This part rides on a turning docking tube and holds whatever locks an inserted probe. Datum: roll axis at the jaw's mid-plane; x outward, z up.

- Tube: 28 mm outside, free from x -28 to 67; M3 threads on top at x -20.15 and 59.85.
- Jaw: 4 mm thick, z 5.7 to 14.5, lifting 8° about an M3 bolt at y -26, z 10.1.
- Spring on the jaw at y 0: 6 mm outside, 11.5 mm long, 4 N.
- Release servo: 24x12x23 mm, centred at y 21.7, z 6.5, from x 7.85; ears end at x 13.85, screws at z -7.5 and 20.5.
- Switch under the jaw: 5.8x12.8x6.5 mm; M2 screws at y -20.35 and -26.85, z -0.3.
- M5 sensor from +y at x -14.15.
- Fixed 12 mm rails at y ±34, z 22 end the roll at ±22°; drive peak 3.4 N m.
- Four a year.

Six things have to sit round one tube in fixed places. Printed in PA12 powder, a single sleeve carries them all, undercuts included.

The body is 92 mm long and 36 mm across. Its bore is 28.6 mm, set 0.3 mm low, so the sleeve slides on freely yet seats on top of the tube under its two screws.

Two 5 mm cheeks, 5 mm apart, guide the jaw and hold its pivot. Above them a tower closes the spring's pocket at z 26. The servo lies in a pocket with two lugs behind its ears. The switch lug has slots that allow 0.6 mm of setting each way. Flats seat the screw heads and the sensor's nut.

Two wings, 8 mm thick, reach y ±41.5 and meet the rails. A stalled drive presses there with 3.4 / 0.040 = 85 N. At the sleeve's surface the wing is nearly 11 mm deep, so it sees about 12 MPa.

The model, in OpenSCAD:

```openscad
// Latch sleeve.
// Slides over the barrel and carries the jaw's pivot, the spring, the release servo and the switch. Its origin is the jaw's plane.

$fn = 96;
eps = 0.01;

M2_CLEAR = 2.4;
M3_CLEAR = 3.4;
PILOT = 1.7;                                     // for 2.2 mm tapping screws
CAGE_W = 80;
CAGE_H = 88;
AXIS_H = 60;
RAIL_D = 12;
RAIL_Y = (CAGE_W - RAIL_D) / 2;
RAIL_H = CAGE_H - RAIL_D / 2;
BARREL_D = 28;
ROLL_STOP = 22;
WING_X = 680;
WING_T = 8;
WING_TIP = 41.5;
WING_END = 4;
WING_ROOT = [15, -10];
SLIT_X = 622;
SLIT_W = 4.3;
JAW_LOW = 5.7;
JAW_H = 8.8;
JAW_PIVOT_Y = -26;
JAW_X = SLIT_X + SLIT_W / 2;
JAW_PIVOT_Z = JAW_LOW + JAW_H / 2;
JAW_TOP = JAW_LOW + JAW_H;
SLEEVE_X = 598;
SLEEVE_L = 92;
SLEEVE_D = 36;
SLEEVE_PLAY = 0.6;
SLEEVE_SCREW_X = [604, 684];
SLEEVE_FLAT = 17;
HOME_X = 610;
HOME_CLEAR = 5.5;
CHEEK_T = 5;
CHEEK_GAP = 5;
SLIT_TOP = 20;
TOWER_W = 12;
TOWER_TOP = 28;
SPRING_D = 6;
SPRING_SEAT = 26;
MICRO = [24, 12, 23];                            // micro servo case
MICRO_X = 632;
MICRO_Y = 21.7;
MICRO_Z = 1;
MICRO_SHAFT_Z = 5.5;
MICRO_EAR_X = 4;
MICRO_EAR_T = 2;
MICRO_HOLES = 28;
LUG_D = 7;
LUG_L = 7;
MICRO_MID = MICRO_Z + MICRO_SHAFT_Z;
SWITCH = [5.8, 12.8, 6.5];
SWITCH_Y = -23.6;
SWITCH_LUG = 3.5;
SWITCH_SET = 0.6;
SWITCH_Z = JAW_LOW - 1 - SWITCH[2];
SWITCH_SCREWS = [for (s = [1, -1]) [SWITCH_Y + s * 6.5 / 2, SWITCH_Z + 1.5]];   // D2F-size microswitch
MICRO_SCREWS = [for (s = [1, -1]) [MICRO_Y, MICRO_MID + s * MICRO_HOLES / 2]];
LUG_X = MICRO_X + MICRO_EAR_X + MICRO_EAR_T;
CHEEK_L = CHEEK_GAP + 2 * CHEEK_T;
WING_TOP = norm([RAIL_Y, RAIL_H - AXIS_H]) * sin(atan2(RAIL_H - AXIS_H, RAIL_Y) - ROLL_STOP) - RAIL_D / 2;

low = SWITCH_Z - 2.5;
high = JAW_LOW - 0.2;

// Extrudes a YZ profile along x, from x over length l.
module along(x, l) {
    translate([x, 0, 0]) rotate([90, 0, 90]) linear_extrude(l) children();
}

// Goes down from the origin.
module counterbore(r, bore_r, bore_depth, depth) {
    translate([0, 0, -depth]) cylinder(r = r, h = depth);
    translate([0, 0, -bore_depth]) cylinder(r = bore_r, h = bore_depth + eps);
}

module cheeks() {
    along(-CHEEK_L / 2, CHEEK_L) {
        translate([JAW_PIVOT_Y, JAW_PIVOT_Z]) circle(JAW_H / 2 + 0.6);
        polygon([
            [JAW_PIVOT_Y, JAW_LOW - 0.6],
            [TOWER_W / 2, JAW_LOW - 0.6],
            [TOWER_W / 2, TOWER_TOP],
            [-TOWER_W / 2, TOWER_TOP],
            [JAW_PIVOT_Y, JAW_TOP + 0.6]
        ]);
    }
}

// two wings meet the cage's rails at the ends of the roll
module wings() {
    along(WING_X - JAW_X, WING_T)
        polygon([
            WING_ROOT,
            [WING_TIP, WING_TOP - WING_END],
            [WING_TIP, WING_TOP],
            [-WING_TIP, WING_TOP],
            [-WING_TIP, WING_TOP - WING_END],
            [-WING_ROOT[0], WING_ROOT[1]]
        ]);
}

// lugs for the servo's ears
module servo_lugs() {
    along(LUG_X - JAW_X, LUG_L)
        for (p = MICRO_SCREWS) {
            translate(p) circle(d = LUG_D);
            translate([2, p[1] - LUG_D / 2]) square([p[0] - 2, LUG_D]);
        }
}

module servo_space() {
    width = MICRO[1] + 0.4;
    case_h = MICRO[2] + 0.4;
    ears_h = MICRO_HOLES + 2 * LUG_D;
    translate([MICRO_X - JAW_X - 4, MICRO_Y - width / 2, MICRO_MID - case_h / 2])
        cube([MICRO[0] + 5, width, case_h]);
    translate([LUG_X - JAW_X, MICRO_Y - width / 2, MICRO_MID - ears_h / 2])
        mirror([1, 0, 0]) cube([8 + MICRO_EAR_X + MICRO_EAR_T, width, ears_h]);
}

// slotted, so that the switch can be set
module switch_lug() {
    width = SWITCH[1] + 3;
    difference() {
        translate([SWITCH[0] / 2, SWITCH_Y + 0.5 - width / 2, low])
            cube([SWITCH_LUG, width, JAW_PIVOT_Z - 2 - low]);
        along(SWITCH[0] / 2 - eps, SWITCH_LUG + 2 * eps)
            for (p = SWITCH_SCREWS)
                hull()
                    for (s = [1, -1])
                        translate([p[0], p[1] + s * SWITCH_SET]) circle(d = M2_CLEAR);
    }
}

difference() {
    union() {
        difference() {
            union() {
                along(SLEEVE_X - JAW_X, SLEEVE_L) circle(d = SLEEVE_D);
                cheeks();
                wings();
                servo_lugs();
            }
            servo_space();
            // a flat for the switch
            translate([-CHEEK_L, SWITCH_Y - (SWITCH[1] + 0.8) / 2, low])
                cube([2 * CHEEK_L, SWITCH[1] + 0.8, high - low]);
        }
        switch_lug();
    }

    // the jaw's slit and the spring's seat
    translate([-CHEEK_GAP / 2, -SLEEVE_D, JAW_LOW - 0.8])
        cube([CHEEK_GAP, 2 * SLEEVE_D, SLIT_TOP - JAW_LOW + 0.8]);
    cylinder(r = SPRING_D / 2 + 0.4, h = SPRING_SEAT);

    for (x = SLEEVE_SCREW_X)
        translate([x - JAW_X, 0, SLEEVE_D / 2])
            counterbore(M3_CLEAR / 2, 3.5, SLEEVE_D / 2 - SLEEVE_FLAT, SLEEVE_D / 2);
    // a seat for the home switch's nut
    translate([HOME_X - JAW_X, SLEEVE_D / 2, 0]) rotate([-90, 0, 0])
        counterbore(HOME_CLEAR / 2, 5.5, SLEEVE_D / 2 - SLEEVE_FLAT, SLEEVE_D / 2);

    along(-SLEEVE_L, 2 * SLEEVE_L) {
        // it seats on the barrel under its screws
        translate([0, -SLEEVE_PLAY / 2]) circle(d = BARREL_D + SLEEVE_PLAY);
        translate([JAW_PIVOT_Y, JAW_PIVOT_Z]) circle(d = 3.2);
    }
    along(LUG_X - JAW_X - eps, LUG_L + 2 * eps)
        for (p = MICRO_SCREWS)
            translate(p) circle(d = PILOT);
}
```
